The door in the saw's wet hood needs a frame behind its opening, to seal and lock against. The opening is 362 mm wide and 694 high in a 2 mm stainless wall. Sizes are from its middle and from the wall's outer face; the hinges are at the front edge.

The door's flange ends 25 mm deep and must sink 3 mm into a foam ring 10 thick, 368 by 700 outside and 16 wide. A second foam strip, 12 wide, stands inboard of it along the hinges. The hinge leaves reach 22 mm in front of the opening. The latch's cam pulls on a face 34 deep and reaches 175 mm rearward.

A guard lock, 90 by 30 and holding 1,000 N, sits behind that face. Its pin enters 137 rearward and 303 up. Rollers, 298 by 140 mm, leave here. Coolant splashes all day. 30 a year.

I fold a shallow tray from 2 mm stainless 304 and weld its rim to the hood's wall. It is 32 mm deep, so its floor lies from 32 to 34 mm behind the wall's outer face: the front takes the foam, and the back takes the latch's cam and the lock.

The floor's opening is 320 by 662 mm, which still passes a 298 mm roller. On three sides the floor stands 16 mm inside the wall's opening, and the cam laps it by 10. Along the hinges it stands in 26 mm, to carry the second strip. There the tray also reaches 36 mm past the opening and encloses the hinge leaves.

The lock's pin enters 44 mm in from both edges, beyond a 16 mm lip. So the rear corners are filled with 90 mm gussets, drilled for the pin and the lock's screws.

Coolant behind the foam drains back through two slots, 20 by 5 mm.

The model, in CadQuery:

```python
"""Right hood jamb. Its wider lip carries the hinge seal, and what gathers in its lower rim weeps back into the hood.

The origin is on the floor's back, behind the opening's middle and 34 mm in from the wall's outer face. +x points rearward, +y down and +z into the hood.
"""

import math
import cadquery as cq

SHEET = 2  # also the inside radius of its bends
HOOD_DOOR = (362, 694)  # width and height
JAMB_DEEP, JAMB_LIP, JAMB_LAP, JAMB_HINGE_LAP, JAMB_GUSSET = 34, 16, 10, 36, 90
HINGE_SEAL, WEEP, WEEPS = (12, 31.5), (20, 5, 13), (-90, 90)  # width and height, of which the door takes 1.5; the wet jambs' drains, and how far from their floor
GUARD_IN = 44  # guard lock's pin, from both edges at the opening's corner
LOCK_SCREWS = [(0, -16), (0, 16)]
CLEAR = {4: 4.5}


def tray(wide, high, deep, u=0, t=SHEET):
    """A sheet with its outer face on z = 0 and every edge folded down. The flanges stand 0.3 apart at the corners."""
    flat_wide, flat_high = wide - 4 * t, high - 4 * t  # the welds that shut the corners are not drawn
    body = cq.Workplane("XY", origin=(u, 0, -t / 2)).box(flat_wide, flat_high, t)
    s = math.sqrt(0.5)
    for x, y in [(1, 0), (0, 1), (-1, 0), (0, -1)]:  # the way inward from each edge
        middle = (u - x * flat_wide / 2, -y * flat_high / 2, 0)
        length = flat_high if x else flat_wide
        edge = cq.Plane(origin=middle, xDir=(x, y, 0), normal=(y, -x, 0))
        bend = (
            cq.Workplane(edge)
            .moveTo(0, 0)
            .threePointArc((-2 * t * s, -2 * t * (1 - s)), (-2 * t, -2 * t))
            .lineTo(-2 * t, -2.5 * t)
            .lineTo(-t, -2.5 * t)
            .lineTo(-t, -2 * t)
            .threePointArc((-t * s, -2 * t + t * s), (0, -t))
            .close()
            .extrude(length / 2, both=True)
        )
        flange = (
            cq.Workplane(edge)
            .center(-1.5 * t, -(deep + 2.5 * t) / 2)
            .rect(t, deep - 2.5 * t)
            .extrude(length / 2 + t - 0.2, both=True)
        )
        body = body.union(bend).union(flange)
    return body


# A shallow tray welded behind the opening by its rim, drawn floor up. Its floor takes the seal, the latch's cam and the guard lock.
door_wide, door_high = HOOD_DOOR
rim_wide = door_wide + JAMB_LAP + JAMB_HINGE_LAP
rim_high = door_high + 2 * JAMB_LAP
jamb = tray(rim_wide, rim_high, JAMB_DEEP - SHEET, (JAMB_LAP - JAMB_HINGE_LAP) / 2)

u, v = door_wide / 2 - JAMB_LIP, door_high / 2 - JAMB_LIP
hinge_lip = HINGE_SEAL[0] - SHEET
corners = [
    (hinge_lip - u, -v),
    (u - JAMB_GUSSET, -v),
    (u, JAMB_GUSSET - v),
    (u, v - JAMB_GUSSET),
    (u - JAMB_GUSSET, v),
    (hinge_lip - u, v),
]
opening = cq.Sketch().polygon(corners + corners[:1]).vertices().fillet(6)
jamb = jamb.cut(cq.Workplane("XY").placeSketch(opening).extrude(-SHEET))

guards = [(door_wide / 2 - GUARD_IN, side * (door_high / 2 - GUARD_IN)) for side in (-1, 1)]
screws = [(x + dx, y + dy) for x, y in guards for dx, dy in LOCK_SCREWS]
jamb = jamb.cut(cq.Workplane("XY").pushPoints(guards).circle(18.5 / 2).extrude(-SHEET))
jamb = jamb.cut(cq.Workplane("XY").pushPoints(screws).circle(CLEAR[4] / 2).extrude(-SHEET))

long, wide, deep = WEEP
weeps = (
    cq.Workplane("XZ", origin=(0, rim_high / 2, -deep))
    .pushPoints([(x, 0) for x in WEEPS])
    .slot2D(long, wide)
    .extrude(SHEET)
)

result = jamb.cut(weeps)
```
